- Half of the drum that a toddler swipes; two halves meet at the drum's middle plane, which is the datum.
- Axle: a 9.6 mm collar reaches to 1 mm, then a knurled seat, 6.35 mm before rolling, runs to 25.3 mm. A bush's flange begins at 27.5 mm and needs 0.7 mm of room.
- A label, 43 mm wide and 0.15 mm thick, wraps both halves. Its 27 panels must be at least 15 mm wide.
- A contact wiper sits on a face at 10 mm: one 2.9 mm screw hole, 20 mm and 15.75 mm from the axle's two centre lines, and a 1.6 mm hole 5 mm either side. Label and wiper must agree in angle without adjustment.
- A fixed plate stands at 29 mm. Its ribs reach in to 17 mm, within radius 70.3 mm, and screw heads to 13.3 mm. On one side it carries a circuit board, from 17 mm in to 15.4 mm, whose 13 mm hole the hub must pass through and turn in freely.
- The deck below has radius 88.5 mm; a 13 mm rod must pass.
- 111 N on the rim. 400,000 a year.

Two equal halves need only one mould, so each carries half of every joint: half a tongue, half a rebate, two screw bosses and two wells. Turned over, one fits the other.

It is moulded in ABS. The label's seat has a radius of 74.4 mm, which makes panels 17.3 mm wide. A lip of 75 mm radius shields the label's edge and still leaves 13.5 mm above the deck. A split ring in the mould forms the seat without draft, so the label lies flat.

The 2 mm web ends at 10 mm, which leaves the outer side hollow for the plate's ribs. Four ribs, 5 mm deep, stiffen it from inside. The bore is 6.3 mm only over the hub's outer 8.8 mm and wider further in, so pressing starts about 7 mm before the collar.

Two pegs set the wiper, and a 2 mm key at the lip sets the label's start. One moulding fixes both angles.

The model, in CadQuery:

```python
"""Drum half."""

from math import radians, tan
import cadquery as cq

WALL = 2
SHELL = 2.4
RIB = 1.2
DRAFT = 1
LEAST_DRAFT = 0.6
BOSS, PILOT, CLEAR, PILOT_DEPTH = 5.4, 2.15, 2.9, 7  # for 2.6 mm thread-forming screws
WELL, WELL_BORE = 8.6, 5.6  # a tube that sinks a screw's head
PLATE_Z = 29
DRUM_R = 74.4
DRUM_LIP = 75
DRUM_END = 27
BAND_WIDE = 43
BAND_SEAT = BAND_WIDE / 2 + 0.3
BAND_KEY = (2, 1.5)
WEB_Z, DRUM_SCREW_R, HUB_SEAT = 10, 56, 18
DRUM_BORE = 6.3
AXLE_COLLAR = (9.6, 2)
BUSH_FLANGE = 1.5
END_FLOAT = 1.4
TRACK_PITCH = 2.5
FINGER_LONG = 16
WIPER_FOOT = 6.4
PEG = 1.5
TRACKS = [9.5 + k * TRACK_PITCH for k in range(6)]
WIPER_SCREW = (-FINGER_LONG - 0.8 - WIPER_FOOT / 2, (TRACKS[0] + TRACKS[-1]) / 2)
WIPER_PEGS = [(WIPER_SCREW[0], WIPER_SCREW[1] + y) for y in (-5, 5)]


def outline(*corners):
    """A sketch with the corners (x, y) or (x, y, radius)."""
    spots = [corner[:2] for corner in corners]
    sketch = cq.Sketch().polygon(spots + spots[:1])
    for corner in corners:
        if len(corner) == 3:
            x, y, radius = corner
            sketch = sketch.reset().vertices(cq.selectors.NearestToPointSelector((x, y, 0))).fillet(radius)
    return sketch.reset()


def turned(*corners, arc=360):
    """Revolves an outline of (r, z) about Z."""
    return cq.Workplane("XZ").placeSketch(outline(*corners)).revolve(arc, (0, 0, 0), (0, 1, 0))


def post(d, root, tip, draft=DRAFT):
    """A round boss or core pin from z = root to z = tip, d across at its tip."""
    return turned((0, root), (d / 2 + abs(tip - root) * tan(radians(draft)), root), (d / 2, tip), (0, tip))


def hole(d, mouth, end):
    return post(d, mouth, end, 0)


def pilot(mouth, end):
    return post(PILOT, end, mouth, -LEAST_DRAFT)


def block(x, y, root, tip):
    """A rib or pocket from z = root to z = tip, x by y at its tip."""
    spread = 2 * abs(tip - root) * tan(radians(DRAFT))
    return (
        cq.Workplane("XY", origin=(0, 0, root))
        .rect(x + spread, y + spread)
        .extrude(tip - root, taper=DRAFT)
    )


def around(tool, radius, count, start=0):
    """Copies of a tool, evenly spaced about Z."""
    solid = tool.val()
    return cq.Workplane("XY").polarArray(radius, start, 360, count).eachpoint(lambda loc: solid.moved(loc))


inner, under, hub, collar = DRUM_R - SHELL, WEB_Z - WALL, PLATE_Z - BUSH_FLANGE - END_FLOAT / 2, AXLE_COLLAR[1] / 2

part = turned(
    (inner, 0), (DRUM_R, 0), (DRUM_R, BAND_SEAT), (DRUM_LIP, BAND_SEAT), (DRUM_LIP - 0.1, 24.7, 4),
    (DRUM_R - 0.3, DRUM_END, 1), (inner + 0.1, DRUM_END), (inner - 0.1, WEB_Z, 1), (5.4, WEB_Z), (5.1, hub), (DRUM_BORE / 2, hub),
    (DRUM_BORE / 2, HUB_SEAT), (DRUM_BORE / 2 + 0.3, HUB_SEAT - 1), (DRUM_BORE / 2 + 0.5, collar), (5.3, collar),
    (5.5, under, 1), (inner - 0.15, under, 1),
)

# the band's start is laid against this key, which sets the letters to the wiper
part = part.union(block(BAND_KEY[0], 1, BAND_SEAT, BAND_SEAT - BAND_KEY[1]).translate((0, -DRUM_R, 0)))

# half a tongue and half a rebate, two bosses and two wells: equal halves meet
tongue = turned((inner, 0), (inner, -1.5), (inner + 1, -1.5), (inner + 1, 0), arc=178)
rebate = turned((inner - 1, 0), (inner + 1.15, 0), (inner + 1.15, 1.7), (inner - 1, 1.7), arc=180)
part = part.union(tongue.rotate((0, 0, 0), (0, 0, 1), -89))
part = part.cut(rebate.rotate((0, 0, 0), (0, 0, 1), 90))

part = (
    part
    .union(around(post(BOSS, under, 0), DRUM_SCREW_R, 2, 45))
    .cut(around(pilot(0, under), DRUM_SCREW_R, 2, 45))
    .union(around(post(WELL, under, 0), DRUM_SCREW_R, 2, 135))
    .cut(around(post(WELL_BORE, WEB_Z, WALL), DRUM_SCREW_R, 2, 135))
    .cut(around(hole(CLEAR, 0, WALL), DRUM_SCREW_R, 2, 135))
    .union(around(block(inner - 4.6, RIB, under, under - 5), (inner + 5) / 2, 4))
)

part = (
    part
    .union(post(BOSS, under, WEB_Z - PILOT_DEPTH - 2.6).translate((*WIPER_SCREW, 0)))
    .cut(pilot(WEB_Z, WEB_Z - PILOT_DEPTH - 1.4).translate((*WIPER_SCREW, 0)))
)
for x, y in WIPER_PEGS:
    part = part.union(post(PEG, WEB_Z, WEB_Z + RIB).translate((x, y, 0)))

result = part
```
